The camera arms of a pipe crawler turn by hand on four of these, one at each end of each arm, and must stay put once the screw is tightened. Each sits in a 9 mm hole in an aluminium arm 4.76 mm thick and takes an M6 cap screw with a 10 mm head, which threads into the part behind the arm; at the head's end, a 2 kg camera head with its weight up to 65 mm from the pivot has to be held by two of them. At the foot, where the two arms together have to hold 10 N m, an M6 clamp screw in each arm, 20 mm from the pivot, does the holding. The place is wet and gritty, the arm is reset often, and the yearly need is 120.

The bush has two jobs: a smooth journal while the screw is loose, and a clamp once it is tight. Its length decides the second. The body goes 4.46 mm into the 4.76 mm arm, so the screw pulls the flange onto the arm before the bush touches the part behind.

The flange is 16 mm across and 2 mm thick. It spreads the screw's force over a ring with a mean radius of 6.25 mm. The camera head needs 20 N × 0.065 m = 1.3 N m, or 0.65 N m a side. At a friction of 0.15 that takes about 700 N of screw tension, which an M6 gives easily. At the foot the clamp screws hold the arms: 5 N m a side, at 20 mm and the same friction, takes about 1,700 N of tension in each.

The body is 8.94 mm across, for a free fit in the hole, and the bore is 6.2 mm. It is turned from stainless 303 bar, which resists the wet and the rubbing of repeated resets.

The bore's edge at the flange's outer face has a chamfer of 0.4 mm, which opens it to 7 mm. The fillet under the screw's head may be 6.8 mm across, 0.6 mm more than the bore, and on a sharp edge the head would ride on that fillet and not sit flat on the flange.

The part in FreeCAD (millimetres):

```python
"""Pivot bush."""

import FreeCAD as App
import Part
from FreeCAD import Vector

ARM_T = 4.76
BUSH_D, BUSH_FLANGE = 9, (16, 2)
HEAD_CHAMFER = 0.4  # clears the fillet under the screw's head


def turned(profile):
    """Revolves a profile of (radius, z) about z."""
    points = [Vector(r, 0, z) for r, z in profile]
    face = Part.Face(Part.makePolygon(points + points[:1]))
    return face.revolve(Vector(0, 0, 0), Vector(0, 0, 1), 360)


BUSH_PROFILE = [(3.1, 0.3 - ARM_T), (BUSH_D / 2 - 0.33, 0.3 - ARM_T), (BUSH_D / 2 - 0.03, 0.6 - ARM_T), (BUSH_D / 2 - 0.03, 0), (BUSH_FLANGE[0] / 2, 0), (BUSH_FLANGE[0] / 2, BUSH_FLANGE[1] - 0.5),
                (BUSH_FLANGE[0] / 2 - 0.5, BUSH_FLANGE[1]), (3.1 + HEAD_CHAMFER, BUSH_FLANGE[1]), (3.1, BUSH_FLANGE[1] - HEAD_CHAMFER)]  # shorter than the arm is thick, so that the screw clamps

result = turned(BUSH_PROFILE)
Part.show(result)
```
